Two such blades make a folding 30 x 12 inch propeller for a crop-spraying drone, turning anticlockwise seen from above, and the pair must lift 130 N at 4,000 rpm in rain and pesticide mist. Each pivots on a vertical 8 mm bush 34 mm from the shaft, in an 8 mm space between two nylon washers of 16 mm diameter, the lower one on a wave spring that gives way to the blade's tolerance, and must swing back and forward by about 90 degrees past a hub whose side wall stands 16 mm from the pivot; the tip reaches 381 mm from the shaft. Make 1,200 a year, all alike enough to balance in pairs.

Pull, not lift, loads the root most. A blade of 83 g with its centre of mass about 164 mm from the shaft pulls 0.083 × 419² × 0.164 = 2.4 kN at 4,000 rpm.

I mould it in PBT with 30% glass, which takes up little water and so keeps its stiffness and balance in the wet. One tool makes every blade alike.

The eye is 30 mm across, 1 mm clear of the hub wall, and 8 mm thick. Beside the 8.2 mm bore about 150 mm² remains, so the pull gives 16 MPa there on average. At the bore's edge, where the bush bears, it peaks at three to four times that, about 50 to 65 MPa, so the eye must pass a spin test before the blade flies. The shank leaves the eye at nearly full width and thickness; I estimate 40 MPa in it at full speed, still to be tested.

The chord grows to 63.5 mm and tapers to 17 mm, while the pitch angle falls from 17.5 to 7.5 degrees. Grooves core the eye from both faces and the shank from below, leaving about 4 mm, so that thick plastic doesn't sink. Outboard of the shank the trailing edge is 0.9 mm thick, so that it fills.

The part in CadQuery (millimetres):

```python
"""Anticlockwise blade. The origin lies on the bush's axis, 34 mm from the shaft, at half the eye's height; x runs out to the tip and z up."""

import math
import cadquery as cq

BOTH = (1, -1)


def sin(angle):
    return math.sin(math.radians(angle))


def cos(angle):
    return math.cos(math.radians(angle))


def tan(angle):
    return math.tan(math.radians(angle))


PROP_R = 381
BLADE_PIVOT = 34
CAMBER, NOSE_LAND = 0.035, 0.5  # a share of the chord; the land where the mould parts
ROOT_R = 15
ROOT_T = 8
ROOT_DRAFT = 2
BUSH_D = 8
ROOT_WEB, ROOT_GROOVE = 4, (8.6, 11.2)  # the ring that cores the eye from both sides
SHANK_GROOVE_W = 2  # grooves core the shank from below
SHANK_GROOVES = (((11.5, 8), (56, 11)), ((14.5, 2.5), (76, 4.5)), ((14.5, -3), (72, -2)), ((11.5, -8.5), (56, -9)))  # from, to
BLADE_ROWS = ((4, 13, 27, 0, 7.6, 3, 0), (16, 13, 29, 0.5, 7.6, 3, 0.1), (30, 14, 36, 7, 7.2, 2.6, 1.5), (45, 16.5, 50, 13.5, 6.4, 1.8, 3.8), (62, 19, 60, 17, 5.7, 1, 5.8),
              (80, 20, 63, 17.5, 5.3, 0.9, 6.7), (95, 20, 63.5, 17, 5.1, 0.9, 7), (110, 20, 63, 16.3, 4.9, 0.9, 7), (130, 20, 61.5, 15.2, 4.7, 0.9, 7), (155, 19.5, 59, 13.8, 4.4, 0.9, 7),
              (190, 18, 54.5, 12.1, 3.9, 0.9, 7), (230, 16, 48.5, 10.6, 3.3, 0.9, 7), (270, 13.5, 41.5, 9.5, 2.7, 0.9, 7), (305, 10.5, 34.5, 8.6, 2.2, 0.9, 6.8),
              (330, 7, 27, 8, 1.8, 0.9, 6.4), (PROP_R - BLADE_PIVOT, 2, 17, 7.5, 1.5, 0.9, 5.4))


def lathe(points):
    """A half section of (radius, z) corners, turned about z."""
    return cq.Workplane("XZ").polyline([(-r, z) for r, z in points]).close().revolve(360, (0, 0), (0, 1))


def blade_point(row, share, side, hand):
    """On the upper (1) or lower (-1) side of a cambered four-digit aerofoil, at a share of the chord behind the leading edge."""
    x, lead, chord, angle, thickness, land, height = row
    camber = 4 * CAMBER * chord * min(angle / 6, 1) * share * (1 - share)
    half = 5 * (thickness - 0.35 * land - 0.65 * NOSE_LAND) * (0.2969 * math.sqrt(share) - 0.126 * share - 0.3516 * share**2 + 0.2843 * share**3 - 0.1036 * share**4) + (share * land + (1 - share) * NOSE_LAND) / 2
    return cq.Vector(x, hand * (lead - share * chord * cos(angle)), height - share * chord * sin(angle) + camber + side * half)


def blade_section(row, hand):
    upper, lower = ([blade_point(row, (k / 6) ** 2, side, hand) for k in range(7)] for side in BOTH)
    return cq.Wire.assembleEdges([
        cq.Edge.makeSpline(upper, parameters=list(range(7))),
        cq.Edge.makeLine(upper[-1], lower[-1]),
        cq.Edge.makeSpline(lower[::-1], parameters=list(range(7))),
        cq.Edge.makeLine(lower[0], upper[0]),
    ])


def blade_skin(hand):
    return cq.Workplane(obj=cq.Solid.makeLoft([blade_section(row, hand) for row in BLADE_ROWS]))


def blade(hand):
    """Its shank leaves the eye at nearly the eye's width and thickness."""
    lean, (inner, outer) = ROOT_T / 2 * tan(ROOT_DRAFT), ROOT_GROOVE
    skin = blade_skin(hand)

    grooves = cq.Workplane("XY", origin=(0, 0, -ROOT_T))
    for (x, y), (to_x, to_y) in SHANK_GROOVES:
        width = SHANK_GROOVE_W + 0.4
        length = math.hypot(to_x - x, to_y - y) + width
        angle = math.degrees(math.atan2(hand * (to_y - y), to_x - x))
        grooves = grooves.moveTo((x + to_x) / 2, hand * (y + to_y) / 2).slot2D(length, width, angle)
    grooves = grooves.extrude(2 * ROOT_T, taper=ROOT_DRAFT).intersect(skin.translate((0, 0, -ROOT_WEB)))

    part = skin.union(lathe([(0, -ROOT_T / 2), (ROOT_R - lean, -ROOT_T / 2), (ROOT_R, 0), (ROOT_R - lean, ROOT_T / 2), (0, ROOT_T / 2)]))
    for side in BOTH:
        part = part.cut(lathe([(inner + 0.1, side * ROOT_WEB / 2), (outer - 0.1, side * ROOT_WEB / 2), (outer + 0.1, side * ROOT_T), (inner - 0.1, side * ROOT_T)]))
    return part.cut(grooves).cut(cq.Workplane("XY").circle(BUSH_D / 2 + 0.1).extrude(ROOT_T, both=True))


result = blade(1)
```
